Sample tube, 9.6 million a year, -80 to +100 °C, contents visible. It holds 1.1 mL, which grows 9% on freezing, and a pipette must reach the last drops.

Heights in mm from the finished underside; rim at 48. A black code piece fills z 0 to 1.4 and grips a 4.3 spigot that ends at z 0.8.

The rack's cell has a 5.85 hole (z 2.3 to 4.5, open to 7.0 from z 5.0), a conical seat from 7.0 (z 5.3) to 7.4 (z 5.5), and a round guide from 7.6 there to 8.0 at z 29. Eight notches round the hole, 1.1 wide up to z 3.3 and opening at 25° a side above, 7.0 across, with pointed teeth between, must stop it turning under 70 N mm, whatever angle it is dropped at.

The cap has a three-start round thread, 7.85 x 0.75 and 0.25 deep, and a skirt ending at z 44.5. Its sealing bead, 6.66 across, sits 1.7 below the rim. Pressure: 2 bar. Neighbours stand at 9 pitch.

Clear medical PP shows the contents and lets the cap's bead seal against it. The tube is injection moulded on a polished pin, so the bore has no parting line.

- The bore is 6.5 mm at the seal, 0.16 under the bead, and tapers slightly below. It holds 1.40 mL to the brim, against 1.2 mL of frozen sample.
- The neck keeps 0.43 mm under the thread at the seal: 0.2 x 3.25 / 0.425 = 1.5 MPa at test pressure. The flare leaves 0.31 mm at the rim, above the seal, where the pressure doesn't reach.
- The body follows the guide with about 0.1 mm a side, and a conical shoulder centres it on the seat.
- Eight ribs, 0.8 mm wide, end in points that slide into the notches. One point is 0.5 mm longer and decides the direction of turning.
- A V bottom gathers the last drops on the axis. The floor is 0.7 mm thick there but about 1.7 mm near the V's edge, which cools last.
- The gate is under the foot, where the code piece hides it.

The part in CadQuery (millimetres):

```python
"""Tube."""

from math import radians, tan
import cadquery as cq

DRAFT = 0.5
FLOOR_Z, FLOOR_T = 3.3, 3.2  # the rack's cell floors: underside, from the rack's foot, and thickness
TUBE_Z, TUBE_H = 1, 48  # finished underside, from the rack's foot; rim, from the finished underside, as every _Z below
BODY_D, HEEL_D = 8.05, 7.4  # 0.2 under the guides at every height
COLLAR_D, COLLAR_H = 8.4, 0.8
BORE_D, TUBE_WALL, SEAL_H = 6.5, 0.6, 2.5  # 1.40 mL to the brim, for a working volume of 1.11
V_TIP_Z, V_TOP_Z = 1.5, 2.6
STEM_D, STEM_Z = 5.6, 4.6
SHOULDER_Z = FLOOR_Z + FLOOR_T - TUBE_Z
KEYS, KEY_D, KEY_W, KEY_Z = 8, 6.7, 0.8, FLOOR_Z - TUBE_Z  # twist-lock ribs, pointed below KEY_Z
CODE_H = 1.4
SPIGOT_D = 4.3
SPIGOT_H = 0.6
THREAD_D = 7.85
NECK_H, NECK_LEAD = 3.7, 0.3
FLARE, FLARE_H = 0.12, 0.6  # lead-in of the mouth


def lean(height):
    """How far a drafted wall moves over this height."""
    return height * tan(radians(DRAFT))


def tube_bore():
    """A V bottom in a well that follows the foot, so that the wall stays even."""
    well, mitre = STEM_D / 2 - TUBE_WALL, TUBE_WALL * tan(radians(22.5))
    return (
        cq.Workplane("XZ")
        .polyline([(0, V_TIP_Z), (0.4, V_TIP_Z), (well + lean(V_TOP_Z), V_TOP_Z),
                   (well + lean(STEM_Z + mitre), STEM_Z + mitre),
                   (HEEL_D / 2 - TUBE_WALL, SHOULDER_Z + mitre), (BORE_D / 2, TUBE_H - SEAL_H),
                   (BORE_D / 2, TUBE_H - FLARE_H), (BORE_D / 2 + FLARE, TUBE_H), (0, TUBE_H)])
        .close()
        .revolve(360, (0, 0, 0), (0, 1, 0))
    )


neck_z, spigot_z, half = TUBE_H - NECK_H, CODE_H - SPIGOT_H, KEY_W / 2
tube = (
    cq.Workplane("XZ")
    .polyline([(0, spigot_z), (SPIGOT_D / 2, spigot_z), (SPIGOT_D / 2, CODE_H), (STEM_D / 2 + lean(CODE_H), CODE_H),
               (STEM_D / 2 + lean(STEM_Z), STEM_Z), (HEEL_D / 2, SHOULDER_Z), (BODY_D / 2, neck_z - 2 * COLLAR_H),
               (COLLAR_D / 2, neck_z - COLLAR_H), (COLLAR_D / 2, neck_z), (THREAD_D / 2, neck_z),
               (THREAD_D / 2, TUBE_H - NECK_LEAD), (THREAD_D / 2 - NECK_LEAD / 2, TUBE_H), (0, TUBE_H)])
    .close()
    .revolve(360, (0, 0, 0), (0, 1, 0))
)

# Twist-lock ribs: one point is longer, so that it alone decides which way the tube turns
for k in range(KEYS):
    point_z = CODE_H + 0.05 if k == 0 else KEY_Z - 0.35
    rib = (
        cq.Workplane("YZ")
        .polyline([(0, point_z), (half, KEY_Z), (half + lean(FLOOR_T), SHOULDER_Z),
                   (-half - lean(FLOOR_T), SHOULDER_Z), (-half, KEY_Z)])
        .close()
        .extrude(KEY_D / 2)
        .rotate((0, 0, 0), (0, 0, 1), 360 * (k + 0.5) / KEYS)
    )
    tube = tube.union(rib)

result = tube.cut(tube_bore())
```
